This is the steering shaft of a drone's nose wheel. It leans back 8 degrees; heights are measured along it from the wheel's axle.

- The fork's top face is at 83.
- It turns ±30 degrees in two plain bushes of 20 mm bore, whose outer flange faces are at 242.5 and 359.5.
- A collar of 20.1 mm bore, from 230.5 to 242.5, carries the nose's weight through a 4 mm pin that runs fore and aft at 236.5.
- A standard 20 mm circlip sits just above the upper bush.
- From above, a servo enters with a 13.7 mm pilot, down to 361, and a crosswise tongue 5.94 thick, down to 366. Above them is a shoulder of 18 mm, whose underside is at 373. It gives up to 8 N m.
- Loads in landing: 1,000 N upward, or 400 N rearward at the ground, 74 mm below the axle.
- Mud and rain; 20 a year.

The rearward load acts 310 mm below the pin hole, so the shaft must carry 124 N m at its weakest section. A tube of 20 mm with a 14 mm bore has about 417 mm³ of section modulus there, which gives 300 MPa. Mild structural steel would have almost nothing left for the stress peak at the hole. 42CrMo4, quenched and tempered, has ample reserve, and it can be welded to the fork if it is preheated.

The bore also guides the servo's pilot. A slot 6 mm wide and 7 mm deep across the top takes the tongue, so the servo can be lifted straight off. The shaft's top is at 372, 1 mm below the servo's shoulder. At 373 it would touch the shoulder, and a landing could push on the servo as soon as the lower bush's flange gives or wears; now the flange can lose up to 1 mm first. The slot's floor is at 365, which leaves the same 1 mm under the tongue.

The tube is turned to 20.4 mm, which leaves enough to grind, faced and grooved on the lathe, slotted and drilled, then welded to the fork and hardened with it. Heat distorts it, so its outside is ground after that, to 19.95 mm for the bushes and for the collar below them. Zinc plating keeps rust off the outside; the shaft is baked at about 200 °C straight after it, because steel this hard can crack from the hydrogen it takes up in the bath. The zinc hardly reaches into the bore, which the fork closes below and which water can enter through the slotted pin, so the bore is then coated with wax. The circlip's groove is 19 mm in diameter and 1.3 mm wide, starting at 359.6, 0.1 mm above the flange.

The model, in build123d:

```python
"""Nose strut."""

import math
from collections import namedtuple
from build123d import *

FITTING_FOOT = 3
PILOT = (12, 3)
BAR_WALL = 2
TOP_BAR = (40, 30)
WING_BUSH_H = 8
STACK_Z = (582, 662)
STACK_D = 22
COLLAR_T = 1
BOOM_H = 86
BOOM_SLEEVE_D = 16
HUB_W = 32
AXLE_FACE = 22
AXLE_SPIGOT = (12, 5.5)  # in a reamed hole of the leg
STRUT_D, STRUT, SOCKET, BLOCK_S = 20, (83, 372), (244, 358), 288  # along the strut from the axle; its top stays 1 below the servo's shoulder
NECK_Z = 100
TRUNNION_BOLTS = 27
TILT_BOLTS = 54
PAN_BOLTS = 48
CAP_BOLTS = 62
PAN_JOINT = 134
PAN_TOP = 156
Y = Vector(0, 1, 0)
Z = Vector(0, 0, 1)
Bore = namedtuple("Bore", "at along d depth tap sink ream", defaults=(False, 0, False))
COARSE = {2.5: 0.45, 3: 0.5, 4: 0.7, 5: 0.8, 6: 1, 8: 1.25}


def sin(degrees):
    return math.sin(math.radians(degrees))


def cos(degrees):
    return math.cos(math.radians(degrees))


def circle_of(d, n, start=0):
    return [(d / 2 * cos(start + 360 * k / n), d / 2 * sin(start + 360 * k / n)) for k in range(n)]


def box(x0, x1, y0, y1, z0, z1):
    return Solid.make_box(x1 - x0, y1 - y0, z1 - z0, Plane((x0, y0, z0)))


def rod(d, a, b):
    a, b = Vector(a), Vector(b)
    return Solid.make_cylinder(d / 2, (b - a).length, Plane(a, z_dir=b - a))


def cut(*shapes):
    add(list(shapes), mode=Mode.SUBTRACT)


def drill(holes):
    """Holes made in a jig; a tapped one is drawn at its major diameter, and a blind one runs on at the core size."""
    for h in holes:
        a, way = Vector(h.at), Vector(h.along).normalized()
        cut(rod(h.d, a - way * 0.5, a + way * (h.depth if h.tap in (False, True) else h.tap)))
        if h.tap not in (False, True):
            cut(rod(h.d - COARSE[h.d], a, a + way * h.depth))
        if h.sink:
            cut(Solid.make_cone(h.sink / 2, 0, h.sink / 2, Plane(a, z_dir=way)))


def turned(profile, holes=()):
    """A round piece about z from its half section: (diameter, z) corners."""
    with BuildPart() as piece:
        with BuildSketch(Plane.XZ):
            add(Face(Wire.make_polygon([(d / 2, z) for d, z in profile])))
        revolve(axis=Axis.Z)
        drill(holes)
    return piece.part


BUSH_FLANGE = 1.5
COLLAR_D = 32
COLLAR_L = 12
DRIVE_SLOT = (6, 7)  # width and depth; its floor stays 1 below the servo's tongue
COLLAR_S = SOCKET[0] - BUSH_FLANGE - COLLAR_L
COLLAR_PIN = (4, 30)  # spring pin ISO 8752 through collar and strut, which carries the nose's weight
STRUT_HOLES = [Bore((0, STRUT_D / 2, COLLAR_S + COLLAR_L / 2), -Y, COLLAR_PIN[0], STRUT_D + 3)]
CLIP_S, JOURNAL_D = SOCKET[1] + BUSH_FLANGE + 0.1, STRUT_D - 0.05
AXLE_FOOT, BUSH_FOOT, BUSH_TOP = -AXLE_FACE - AXLE_SPIGOT[1], BAR_WALL - TOP_BAR[1], WING_BUSH_H + FITTING_FOOT
PROFILES = {  # half sections of the turned pieces: outside from the foot up, then inside from the top down, as (diameter, z)
    "Wheel axle": ([(11, AXLE_FOOT), (AXLE_SPIGOT[0] - 0.03, AXLE_FOOT + 0.5), (AXLE_SPIGOT[0] - 0.03, -AXLE_FACE), (30, -AXLE_FACE), (30, -18), (16, -18), (16, -HUB_W / 2), (11.99, -HUB_W / 2), (11.99, 15.3), (11, 15.8)],
                   [(6, 15.8), (6, 2), (5, 2), (5, -8), (6, -8), (6, AXLE_FOOT)]),
    "Bearing spacer": ([(16, 0), (16, HUB_W - 16.3), (15.4, HUB_W - 16)], [(12.2, HUB_W - 16), (12.2, 0)]),
    "Wing bush": ([(12.8, BUSH_FOOT), (13.8, BUSH_FOOT + 0.5), (13.8, 0), (21, 0), (21, WING_BUSH_H), (16, WING_BUSH_H), (16, BUSH_TOP), (PILOT[0], BUSH_TOP), (PILOT[0], BUSH_TOP + PILOT[1] - 0.5), (PILOT[0] - 1, BUSH_TOP + PILOT[1])],
                  [(8.5, BUSH_TOP + PILOT[1]), (8.5, BUSH_FOOT)]),  # takes a wing bolt's squeeze through the longeron and the skin
    "Boom bolt sleeve": ([(PILOT[0] - 1, -FITTING_FOOT - PILOT[1]), (PILOT[0], 0.5 - FITTING_FOOT - PILOT[1]), (PILOT[0], -FITTING_FOOT), (24, -FITTING_FOOT), (24, 0), (BOOM_SLEEVE_D, 0), (BOOM_SLEEVE_D, BOOM_H - 0.5), (BOOM_SLEEVE_D - 1, BOOM_H)],
                         [(8.5, BOOM_H), (8.5, -FITTING_FOOT - PILOT[1])]),  # the same for a boom's bolt: its flange seats on the fitting, clear of the skin
    "Stack collar": ([(36, 0), (36, 21.7), (35.4, 22)], [(34, 22), (34, COLLAR_T), (18.4, COLLAR_T), (18.4, 0)]),  # a second wall where a stack passes the cowl
    "Axle washer": ([(16, 0), (16, 1.5), (15, 2)], [(6.4, 2), (6.4, 0)]),
    "Nose strut": ([(JOURNAL_D, STRUT[0]), (JOURNAL_D, CLIP_S), (19, CLIP_S), (19, CLIP_S + 1.3), (JOURNAL_D, CLIP_S + 1.3), (JOURNAL_D, STRUT[1] - 0.5), (19, STRUT[1])], [(14, STRUT[1]), (14, STRUT[0])]),
    "Strut socket": ([(32, SOCKET[0]), (34, SOCKET[0] + 1), (34, BLOCK_S), (30, BLOCK_S), (30, SOCKET[1] - 0.5), (29, SOCKET[1])], [(24, SOCKET[1]), (23, SOCKET[1] - 0.5), (23, SOCKET[0] + 0.5), (24, SOCKET[0])]),
    "Strut collar": ([(COLLAR_D - 2, 0), (COLLAR_D, 1), (COLLAR_D, COLLAR_L - 0.5), (COLLAR_D - 1, COLLAR_L)], [(21, COLLAR_L), (20.1, COLLAR_L - 0.45), (20.1, 0.45), (21, 0)]),
    "Exhaust stack": ([(STACK_D, STACK_Z[0]), (STACK_D, STACK_Z[1] - 0.5), (STACK_D - 1, STACK_Z[1])], [(17, STACK_Z[1]), (17, STACK_Z[0] + 16), (18, STACK_Z[0] + 16), (18, STACK_Z[0])]),
    "Pan shaft": ([(58, NECK_Z), (58, 103), (33, 103), (33, 107), (30.01, 107), (30.01, 119.5), (29, 120), (25.96, 120), (25.96, 131.5), (25.01, 132), (25.01, 143.1), (23.9, 143.1), (23.9, 144.4), (24.99, 144.4),
                   (24.99, 149.5), (24, 150)], [(14, 150), (14, 124), (8, 124), (8, NECK_Z)]),
    "Pan housing": ([(69, 106), (70, 106.5), (70, PAN_JOINT - 0.5), (69, PAN_JOINT)], [(51, PAN_JOINT), (50.05, PAN_JOINT - 0.5), (50.05, 120), (47.5, 120), (47.5, 115.5), (39, 115.5), (39, 114), (42.03, 114), (42.03, 106.5), (43, 106)]),
    "Pan cap": ([(49, 132.5), (50, 133), (50, PAN_JOINT), (70, PAN_JOINT), (70, PAN_TOP - 0.5), (69, PAN_TOP)], [(45, PAN_TOP), (44.05, PAN_TOP - 0.5), (44.05, 143.5), (38, 143.5), (37.03, 143), (37.03, 136), (34, 136), (34, 132.5)]),
    "Trunnion": ([(13, -3), (14, -2.5), (14, 0), (34, 0), (34, 3), (19.5, 3), (19.5, 6), (17.01, 6), (17.01, 11), (16.98, 11.5), (16.98, 24.5), (16, 25)], [(9, 25), (9, -3)]),
    "Tilt housing": ([(39, 5.5), (40, 6), (40, 8), (62, 8), (62, 11), (46, 11), (46, 24.5), (45, 25)], [(41, 25), (40.05, 24.5), (40.05, 16), (37.5, 16), (37.5, 12), (26.03, 12), (26.03, 6), (27, 5.5)]),
}
CAP_SCREWS, PLATE_SCREWS = circle_of(CAP_BOLTS, 4, 22.5), circle_of(CAP_BOLTS, 4, 67.5)
TURNED_HOLES = {
    "Nose strut": STRUT_HOLES,
    "Strut collar": [Bore((0, COLLAR_D / 2, COLLAR_L / 2), -Y, COLLAR_PIN[0], COLLAR_D + 3)],
    "Pan shaft": [Bore((x, y, 103), -Z, 3.4, 5) for x, y in circle_of(PAN_BOLTS, 4, 45)],
    "Pan housing": [*(Bore((x, y, PAN_JOINT), -Z, 3, 14, 10) for x, y in CAP_SCREWS), Bore((0, 35, 130.5), -Y, 4, 13)],
    "Pan cap": [*(Bore((x, y, PAN_TOP), -Z, 3.4, 24) for x, y in CAP_SCREWS), *(Bore((x, y, PAN_TOP), -Z, 3, 12, 8) for x, y in PLATE_SCREWS)],
    "Trunnion": [Bore((x, y, 3), -Z, 3.4, 5) for x, y in circle_of(TRUNNION_BOLTS, 3)],
    "Tilt housing": [Bore((x, y, 8), Z, 3.4, 5) for x, y in circle_of(TILT_BOLTS, 3)],
}


def make_turned(name):
    outside, inside = PROFILES[name]
    return turned(outside + inside, TURNED_HOLES.get(name, []))


with BuildPart() as strut:
    add(make_turned("Nose strut"))
    cut(box(-15, 15, -DRIVE_SLOT[0] / 2, DRIVE_SLOT[0] / 2, STRUT[1] - DRIVE_SLOT[1], STRUT[1] + 1))  # for the servo's tongue

result = strut.part
```
